Welding current leaves a turning steel table through brushes that press up against a track on its underside. The track is made in quarters; this is one of them. Needed: 160 a year.

Datum: the table's axis and its flat underside.

- Brushes are 25 mm in diameter and run at 300 mm radius. Two may stand on one quarter, with 125 A each.
- The table has M5 threads, 10 mm deep, at 276 mm radius, at 15, 45 and 75 degrees from the start of each quarter.
- Apart from the brushes, the nearest part is 7.8 mm below the table, at 270 mm radius.
- Speed is up to 1 rpm. Brushes must cross from one quarter to the next without a break.

The track must conduct, lie flat and keep its screws away from the brushes. Copper plate, 4.76 mm thick, does this and still clears the part at 270 mm radius by 3 mm.

The brushes sweep from 287.5 to 312.5 mm radius. The segment runs from 265 to 316 mm: 3.5 mm to spare outside, and inside a strip for the screws. Their countersinks, 11.2 mm across, end 6 mm short of the brushes, so no brush edge catches on a head. Countersunk heads also stay flush within the small gap below.

Each segment spans 89.8 degrees. The joint at the track is then about 1 mm wide, enough for cutting tolerance, and a 25 mm brush always bridges it.

The outline is laser-cut. Quarters nest closely on the plate, where whole rings would waste their middles.

The part in build123d (millimetres):

```python
"""Contact segment. The brushes run on its face z = 0."""

import math
from build123d import *

CLEAR = {4: 4.5, 5: 5.5, 6: 6.6, 8: 9, 10: 11, 12: 13.5, 16: 17.5}  # clearance holes
PLATE_5 = 4.76


def polar(radius, angle):
    return radius * math.cos(math.radians(angle)), radius * math.sin(math.radians(angle))


SEGMENTS, SEGMENT_IN, SEGMENT_OUT, SEGMENT_GAP = 4, 265, 316, 0.1
SEGMENT_SCREW, SEGMENT_SCREW_R, SEGMENT_ANGLES, SEGMENT_SINK = 5, 276, (15, 45, 75), 11.2

a, b = SEGMENT_GAP, 360 / SEGMENTS - SEGMENT_GAP
with BuildPart() as segment:
    with BuildSketch():
        with BuildLine():
            inner = CenterArc((0, 0), SEGMENT_IN, a, b - a)
            outer = CenterArc((0, 0), SEGMENT_OUT, a, b - a)
            Line(inner @ 0, outer @ 0)
            Line(inner @ 1, outer @ 1)
        make_face()
    extrude(amount=PLATE_5, dir=(0, 0, 1))
    with Locations(*[Pos(*polar(SEGMENT_SCREW_R, t)) * Rot(180, 0, 0) for t in SEGMENT_ANGLES]):
        CounterSinkHole(CLEAR[SEGMENT_SCREW] / 2, SEGMENT_SINK / 2, counter_sink_angle=90)

result = segment.part
```
